The front left corner of a pool cleaner's body needs protection where it runs into pool walls, and the joint between its upper and lower shells, 87 mm above the floor, should be hidden there. Take x to the left and y to the rear from the middle of the machine, z up from the floor. The body's edge passes through about (28, -212), (84, -204), (112, -201), (140, -184) and (153, -132). Under the corner is a flat face at z = 83.5, with pilot holes for 3.5 mm thread-forming screws at (84, -193.5) and (143, -132). A castor swings below it. The cleaner, 12 kg with its water, arrives at 0.13 m/s and then keeps pushing with 5 N. It lives in chlorinated water and sun, and must not mark a vinyl liner. We need 150,000 a year.

The blow is small: ½ x 12 kg x (0.13 m/s)² = 0.1 J. A thin strip of PP takes it, and PP is tough, cheap and unharmed by pool water. Sun does turn plain PP brittle, so the grade must be UV-stabilised. It is injection moulded.

The strip follows the body's edge from x = 28 round the corner to y = -124.5. It is 17 mm high, from z = 74.5 to 91.5, so it covers the joint at 87. It stands 3 mm proud in the middle and 2 mm at its edges, which leaves no sharp corner toward the liner along its length. The end at x = 28 is the strip's foremost point. Cut off square, it would meet the wall first with a sharp upright edge and could mark the liner, so the outer upright edge of both ends is rounded to 1.5 mm, which the 1.6 mm thick foot still allows. A gap of about 0.3 to 1 mm behind it allows for tolerance in both shells.

A 2.5 mm flange reaches 4.5 mm in under the corner, so a push from the front or side cannot lift the strip. Two tabs, 1.6 mm thick with 3.9 mm holes, take the screws from below, out of sight. The mould parts at the flange, and the strip thins both ways from there.

CAD program (FreeCAD, mm):

```python
"""Left bumper."""

import math
import FreeCAD as App
import Part
from FreeCAD import Vector

WALL = 2.5
SCREW_HOLE = 3.9
HULL = [
    ((-216, 62), (52, -213, 62), (59, -209, 62), (114, -206, 62), (145, -189, 62), (159, -142, 45), (175, -110, 20), 60),
    ((-213, 91), (51, -210, 91), (58, -206, 91), (112, -201, 91), (140, -185, 91), (155, -135, 70), (176, -103, 20), 56),
    ((-208, 121), (49, -204, 122), (56, -199, 121), (110, -193, 120), (136, -177, 118), (153, -129, 95), (177, -97, 20), 48),
    ((-192, 147), (48, -188, 146), (56, -182, 143), (107, -178, 141), (134, -169, 140), (152, -122, 105), (178, -91, 20), 36),
    ((-170, 162), (49, -166, 160), (58, -160, 155), (105, -160, 155), (134, -157, 154), (153, -112, 110), (179, -85, 20), 22),
    ((-143, 176), (52, -141, 173), (62, -137, 165), (115, -136, 162), (139, -135, 160), (155, -98, 112), (180, -77, 20), 13),
    ((-112, 187), (57, -114, 185), (70, -105, 169), (120, -102, 168), (144, -100, 166), (158, -75, 112), (182, -62, 20), 10),
    ((-50, 194), (63, -50, 192), (77, -50, 172), (124, -45, 172), (150, -45, 171), (163, -35, 115), (184, -30, 20), 9),
    ((15, 196), (64, 15, 194), (79, 15, 174), (124, 15, 174), (153, 15, 174), (166, 15, 118), (183, 15, 20), 9),
    ((70, 193), (58, 70, 191), (74, 70, 174), (122, 70, 173), (154, 70, 173), (169, 65, 128), (177, 65, 40), 9),
    ((106, 189), (52, 104, 187), (68, 116, 172), (120, 115, 169), (158, 110, 169), (171, 102, 146), (174, 102, 70), 11),
    ((132, 176), (50, 132, 176), (71, 141, 169), (121, 160, 165), (164, 150, 165), (171, 135, 151), (173, 130, 80), 12),
    # the tail
    ((162, 162), (50, 164, 162), (79, 184, 162), (120, 210, 162), (167, 192, 163), (171, 165, 150), (173, 150, 85), 12),
    ((170, 146), (50, 171, 146), (81, 192, 146), (119, 218, 146), (169, 200, 146), (172, 175, 135), (173, 158, 85), 12),
    ((171, 120), (50, 172, 120), (81, 193, 120), (119, 219, 120), (170, 201, 120), (173, 180, 110), (174, 165, 80), 12),
]
HULL_BLENDS = (60, 5, 7, 24, 40)  # at the centre line, spine edge, valley, shoulder crest and flank
SEAM_FRONT, SEAM_REAR = 87, 153
SEAM = [(-150, SEAM_FRONT), (48, 98), (103, SEAM_REAR)]  # (y, z) corners of the line where cover and frame meet
SEAM_RADII = (400, 90, 50)
CORNER_DECK = 83.5  # underside over the castors
BUMPER_FROM, BUMPER_TO, BUMPER_FOOT, BUMPER_TOP = 28.12, -124.4, 74.5, 91.5  # from that x round the corner to that y
BUMPER_SCREWS, BUMPER_TAB = [(84, -193.5), (143, -132)], 1.6
BUMPER_END = 1.5  # rounding of the outer upright edge at both ends, which would mark the liner if sharp


def outline(corners, radii, x):
    """A polygon in y and z (counter-clockwise) with rounded corners."""
    points = [Vector(x, *c) for c in corners]
    bends = []
    for before, at, after, r in zip([points[-1]] + points, points, points[1:] + [points[0]], radii):
        if not r:
            bends.append((at,))
            continue
        come, go = (at - before).normalize(), (after - at).normalize()
        turn = math.atan2(come.cross(go).x, come.dot(go))
        out = Vector(0, (come + go).z, -(come + go).y).normalize()
        back = r * abs(math.tan(turn / 2))
        bends.append((at - come * back, at - out * math.copysign(r / math.cos(turn / 2) - r, turn), at + go * back))
    edges = []
    for bend, following in zip(bends, bends[1:] + [bends[0]]):
        if len(bend) > 1:
            edges.append(Part.Arc(*bend).toShape())
        edges.append(Part.LineSegment(bend[-1], following[0]).toShape())
    return Part.Wire(edges)


def blended(corners, blends):
    """Control points of a line that runs straight between the corners and rounds each over its blend."""
    points = [corners[0]]
    for before, at, after, blend in zip(corners, corners[1:], corners[2:], blends):
        a, b = [(end - at) * (blend / math.hypot((end - at).Length, blend / 0.36)) for end in (before, after)]
        points += [at + a, at, at + b]
    return points + [corners[-1]]


def curve(points):
    spans = len(points) - 3
    line = Part.BSplineCurve()
    line.buildFromPolesMultsKnots(points, [4] + [1] * (spans - 1) + [4], [float(k) for k in range(spans + 1)], False, 3)
    return line.toShape()


def spline(points):
    """A smooth line through the points, at even parameters."""
    line = Part.BSplineCurve()
    line.interpolate(Points=list(points), Parameters=[float(k) for k in range(len(points))])
    return line


def between(rows, steps):
    """Rows of points with more rows between them, on smooth lines."""
    lines = [spline(line) for line in zip(*rows)]
    return [[line.value(k / steps) for line in lines] for k in range((len(rows) - 1) * steps + 1)]


def above_seam():
    corners = [(-300, SEAM_FRONT), *SEAM, (300, SEAM_REAR), (300, 330), (-300, 330)]
    return Part.Face(outline(corners, (0, *SEAM_RADII, 0, 0, 0), -230)).extrude(Vector(460, 0, 0))


def hull_surface():
    rows = []
    for centre, *half, rounding in HULL:
        corners = [Vector(-x, y, z) for x, y, z in reversed(half)] + [Vector(0, *centre)] + [Vector(*p) for p in half]
        blends = [*HULL_BLENDS[1:4], rounding, HULL_BLENDS[4]]
        rows.append(blended(corners, [*reversed(blends), HULL_BLENDS[0], *blends]))
    return Part.makeLoft([Part.Wire([curve(row)]) for row in between(rows, 3)], False, False, False, 8).Faces[0]


def make_rim():
    """Points along the seam, from the start of the bumper round the +x corner, each with the level direction out of the body."""
    cover = max(hull_surface().common(above_seam()).Faces, key=lambda f: f.Area)
    fine = cover.OuterWire.discretize(Number=6001)[:-1]
    first = min(range(len(fine)), key=lambda k: abs(fine[k].x) + (fine[k].y > 0) * 1000)
    fine = fine[first:] + fine[:first]
    if fine[20].x < 0:
        fine = [fine[0]] + fine[:0:-1]
    fine.append(fine[0])
    run = [0.0]
    for a, b in zip(fine, fine[1:]):
        run.append(run[-1] + (b - a).Length)
    i = next(k for k, p in enumerate(fine) if p.x > BUMPER_FROM) - 1
    start = run[i] + (run[i + 1] - run[i]) * (BUMPER_FROM - fine[i].x) / (fine[i + 1].x - fine[i].x)
    points, i = [], 0
    for k in range(-4, 300):
        s = start + run[-1] * k / 1500
        while run[i + 1] < s:
            i += 1
        points.append(fine[i] + (fine[i + 1] - fine[i]) * ((s - run[i]) / (run[i + 1] - run[i])))
    rim = []
    for k in range(4, len(points) - 4):
        along = points[k + 4] - points[k - 4]
        rim.append((points[k], Vector(along.y, -along.x, 0).normalize()))
    return rim


def band(run, levels, end_radius=0.0):
    """A strip along a part of the seam; each level is (z, inner, outer), measured outward from the seam. The outer upright edge of both ends is rounded to end_radius."""
    run = [run[round(k * (len(run) - 1) / (len(run) // 6))] for k in range(len(run) // 6 + 1)]
    rings, starts, ends = [], [], []
    for z, *offsets in levels:
        inner, outer = [[Vector(p.x, p.y, z) + out * offset for p, out in run] for offset in offsets]
        bends = []  # at each end, from the outer face round to the end face
        for k, way in ((0, 1), (-1, -1)):
            out = run[k][1] * end_radius
            back = Vector(0, 0, way).cross(out)
            bends.append([outer[k] + back, outer[k] + (back - out) * (1 - math.sqrt(0.5)), outer[k] - out])
            outer[k] = bends[-1][0]
        first, last = bends
        ring = [spline(outer).toShape()]
        if end_radius:
            ring.append(Part.Arc(*last).toShape())
        ring.append(Part.LineSegment(last[-1], inner[-1]).toShape())
        ring.append(spline(inner[::-1]).toShape())
        ring.append(Part.LineSegment(inner[0], first[-1]).toShape())
        if end_radius:
            ring.append(Part.Arc(*first[::-1]).toShape())
        rings.append(ring)
        starts.append((inner[0], first[-1]))
        ends.append((inner[-1], last[-1]))

    # foot and top, the two flat ends, then the long faces and the roundings
    faces = [Part.Face(Part.Wire(rings[0])), Part.Face(Part.Wire(rings[-1]))]
    for pairs in (starts, ends):
        corners = [a for a, b in pairs] + [b for a, b in reversed(pairs)]
        faces.append(Part.Face(Part.makePolygon(corners + [corners[0]])))
    for edges in zip(*rings):
        if not isinstance(edges[0].Curve, (Part.Line, Part.LineSegment)):
            faces += Part.makeLoft([Part.Wire([e]) for e in edges], False, True).Faces
    solid = Part.Solid(Part.Shell(faces))
    if solid.Volume < 0:
        solid.reverse()
    return solid


def make_left_bumper():
    flange = CORNER_DECK - WALL
    rim = make_rim()
    bumper = band([r for r in rim if r[0].y < BUMPER_TO], [(BUMPER_FOOT, 0.4, 2), (BUMPER_FOOT + 1.5, 0.37, 2.8), (flange + 1, 0.25, 3), (BUMPER_TOP - 1.2, 0.4, 2.8), (BUMPER_TOP, 0.43, 2)], BUMPER_END)
    # the flange and its two tabs lie under the frame's corner
    bumper = bumper.fuse(band([r for r in rim if r[0].x > 76 and r[0].y < BUMPER_TO - 1.1], [(flange, -4.5, 1.5), (CORNER_DECK, -4.5, 1.5)]))
    for x, y in BUMPER_SCREWS:
        point, out = min(rim, key=lambda r: math.hypot(r[0].x - x, r[0].y - y))
        tab = Part.makeBox(14, 11, BUMPER_TAB, Vector(1.5 - 7, -5.5, 0))
        tab = tab.makeFillet(4, [e for e in tab.Edges if e.BoundBox.ZLength > BUMPER_TAB / 2])
        tab = tab.cut(Part.makeCylinder(SCREW_HOLE / 2, BUMPER_TAB + 2, Vector(0, 0, -1)))
        turn = App.Rotation(Vector(0, 0, 1), math.degrees(math.atan2(out.y, out.x)))
        place = App.Placement(Vector(x, y, CORNER_DECK - BUMPER_TAB), turn)
        bumper = bumper.fuse(tab.transformed(place.toMatrix()))
    return bumper.removeSplitter()


result = make_left_bumper()
Part.show(result)
```
